A brake tool's handle drives a toothed wheel in either direction, as the thumb chooses. Design the piece that locks handle to wheel; 20,000 a year. The datum is its pivot, a 5.8 mm pin.

- Wheel: axis 25.5 mm in front, 34 mm across, with 22 round notches of R2 centred on a 34.5 mm circle. The notch to engage lies 24.5 degrees off the line of centres, seen from the wheel's axis, on one side or the other.
- Cheeks: 4.5 mm apart, reaching about 10 mm to each side at the pivot. The thumb must reach past them.
- Behind: a bar begins at 11.5 mm, with corners of R6 and 9.5 mm to each side.
- A round-nosed plunger, 4.35 mm across, pushes forward on the centre line with about 4 N. Its front can move between 10.1 and 11.5 mm.
- Drive: 25 N m at the wheel.
- On the return stroke it must ride over the teeth.

One symmetrical piece does both directions: two teeth in front, two thumb tabs at the sides, and a nose behind. The plunger bears on one flank of the nose and holds the pawl 12 degrees off centre. The nose is blunt, 55 degrees to each side, so it can't wedge the plunger.

Each tooth lies where the notch pushes it straight at the pivot. That line passes 15.0 mm from the wheel's axis, so the force is 25 / 0.015 = 1.66 kN, and the spring bears none of it. The tip's R1.8 beds in the notch's R2. The inner side slopes, so a passing tooth lifts the pawl.

The tabs reach past the cheeks, with rounded corners.

At 4 mm thick it runs freely between the cheeks. It is blanked from 16MnCr5, and the teeth are milled square, since a sheared edge would bear on part of its thickness. After case-hardening, the 6 mm hole is ground.

The model, in CadQuery:

```python
"""Pawl. Two teeth in front, two thumb tabs, and a nose behind on which the plunger presses. Its blank has stock on the teeth."""

from math import atan2, cos, degrees, radians, sin
import cadquery as cq

NOTCHES = 22
NOTCH_D = 4
NOTCH_CIRCLE = 34.5
CLICK = 360 / NOTCHES
PIVOT_AT = 25.5
PAWL_T = 4
PAWL_HOLE = 6
PAWL_FRONT, PAWL_CORE = 7.5, 9.3  # from the pivot to the front and to the nose's flanks
NOSE_ANGLE, NOSE_R = 55, 0.6  # half the nose's angle: blunt, so that it can't wedge the plunger
TOOTH_ANGLE, TOOTH_BACK, TIP_R, ROOT_R = 20, 11, 1.8, 2  # the tip beds in the notch's flank
RAMP, TOE_R = 1, 0.5  # from the strut's line to the side on which the tooth rides back
TAB_REACH, TAB_ANGLE, TAB_W, TAB_R = 15, 45, 6, 2.5
ROCK = 12  # to each side of the middle
MESH_ANGLE = 1.5 * CLICK  # from the handle's line to the notch in mesh


def polar(length, angle):
    return cq.Vector(length * cos(radians(angle)), length * sin(radians(angle)), 0)


NOTCH = polar(NOTCH_CIRCLE / 2, MESH_ANGLE) - cq.Vector(PIVOT_AT, 0, 0)
STRUT_L = NOTCH.Length + NOTCH_D / 2 - TIP_R  # the notch pushes the tooth straight at the pivot
STRUT_ANGLE = degrees(atan2(NOTCH.y, NOTCH.x)) - ROCK

stock = 0

nose = cq.Vector(PAWL_CORE / sin(radians(NOSE_ANGLE)), 0, 0)
heel, tab = polar(PAWL_CORE, 90 - NOSE_ANGLE), polar(TAB_REACH, TAB_ANGLE)
strut = polar(1, STRUT_ANGLE)
lean, tip_r = STRUT_ANGLE + TOOTH_ANGLE, TIP_R + stock
tip = strut * STRUT_L + polar(tip_r, lean)
tooth = tip + polar(tip_r, lean - 90)
toe = tip + polar((RAMP + stock - tip_r * sin(radians(TOOTH_ANGLE))) / cos(radians(TOOTH_ANGLE)), lean + 90)
waist = tooth - polar(TOOTH_BACK + stock, lean)
throat = toe - strut * ((toe.x + PAWL_FRONT + stock) / strut.x)
half = [heel, tab, tab + polar(TAB_W, TAB_ANGLE + 90), waist, tooth, toe, throat]
radii = [ROOT_R, TAB_R, TAB_R, ROOT_R, tip_r, TOE_R + stock, ROOT_R]

corners = [nose, *half, *[cq.Vector(p.x, -p.y, 0) for p in half[::-1]]]
outline = cq.Sketch().polygon([*corners, nose])
for corner, radius in zip(corners, [NOSE_R, *radii, *radii[::-1]]):
    outline = outline.reset().vertices(cq.NearestToPointSelector(corner.toTuple())).fillet(radius)
outline = outline.reset()

pawl = (
    cq.Workplane("XY")
    .placeSketch(outline)
    .extrude(PAWL_T / 2, both=True)
    .faces(">Z")
    .workplane(origin=(0, 0, 0))
    .hole(PAWL_HOLE)
)

result = pawl
```
